Behind one side wall of an indoor vehicle sits a battery charger, and its bay needs a removable cover, 20 a year. Seen from outside, with the datum midway between the M6 fixing holes at x = ±203, y = 0 and ±193, the wall's opening runs from x = -160 to 190 and y = -180 to 180. The cover carries a mains inlet at (0, -105): a 46 mm nose, two M6 screws 72 mm apart, a body 90 × 100 behind. It also carries an air outlet filter of 300 g at (0, 75), which needs a 177 mm square cut-out and four M5 screws on a 190 mm square. Since 230 V arrives here, the metal needs an M6 earth stud within reach of the inlet. Oil mist and knocks from passing trolleys are normal.

A flat 3 mm S235 plate, 430 × 410 mm, laps the opening by at least 25 mm on every side, so it needs no frame or fold. Six 6.6 mm holes take the fixing screws, three up each side.

Filter and inlet stand one above the other on the centre line. Between the square cut-out and the 48 mm inlet hole 67 mm of sheet remain, which keeps the plate stiff when a plug is pulled. The filter's M5 holes are tapped in the sheet: 3 mm gives nearly four turns, enough for 300 g, and no loose nuts are needed behind.

The earth stud is pressed into a 6 mm hole at (-75, -105), level with the inlet and 27 mm clear of its body, so the earth wire stays short. Everything is one laser cut, apart from tapping and the stud's drilled hole. The edges are broken because hands hold them, and the plate is powder-coated, but left bare round the stud.

CAD program (FreeCAD, mm):

```python
"""Charger door."""

import FreeCAD as App
import Part
from FreeCAD import Vector

PANEL_T = 3
PANEL_R = 8
PANEL_EDGE = 12
DOOR = (430, 410)
OUTLET_AT = (0, 75)
INLET_AT = (0, -105)
VENT_HOLE = 177
VENT_SCREWS = 190
SWITCH_HOLE = 48
SWITCH_SCREWS = 72
EARTH_STUD_AT, EARTH_STUD = (-75, -105), (6, 12)  # on the charger's door
CLEARANCE = {3: 3.4, 4: 4.5, 5: 5.5, 6: 6.6, 8: 9, 10: 11, 12: 13.5, 16: 17.5}  # ISO 273
BOTH = (1, -1)


def grid(across, along, centre=(0, 0)):
    return [(centre[0] + i * across / 2, centre[1] + j * along / 2) for j in BOTH for i in BOTH]


def panel_screws(size, centre=(0, 0)):
    return grid(size[0] - 2 * PANEL_EDGE, size[1] - 2 * PANEL_EDGE, centre)


def door_screws(size, centre=(0, 0)):
    return panel_screws(size, centre) + [(centre[0] + i * (size[0] / 2 - PANEL_EDGE), centre[1]) for i in BOTH]


def vent_screws(centre=(0, 0)):
    return grid(VENT_SCREWS, VENT_SCREWS, centre)


def round_holes(points, diameter):
    return [Part.makeCylinder(diameter / 2, PANEL_T, Vector(x, y, 0)) for x, y in points]


def rounded_plate(centre, size, radius=PANEL_R):
    corner = Vector(centre[0] - size[0] / 2, centre[1] - size[1] / 2, 0)
    box = Part.makeBox(size[0], size[1], PANEL_T, corner)
    return box.makeFillet(radius, [e for e in box.Edges if e.BoundBox.ZLength > PANEL_T / 2])


def switch_holes(x=0, y=0):
    return [([(x, y)], SWITCH_HOLE), ([(x + i * SWITCH_SCREWS / 2, y) for i in BOTH], CLEARANCE[6])]


size = DOOR
screws = door_screws(DOOR)
holes = switch_holes(*INLET_AT) + [([EARTH_STUD_AT], EARTH_STUD[0])]
vent_at = OUTLET_AT

cutters = round_holes(screws, CLEARANCE[6])
for points, diameter in holes:
    cutters += round_holes(points, diameter)
cutters.append(rounded_plate(vent_at, (VENT_HOLE, VENT_HOLE)))
cutters += round_holes(vent_screws(vent_at), 5)

result = rounded_plate((0, 0), size).cut(cutters)
Part.show(result)
```
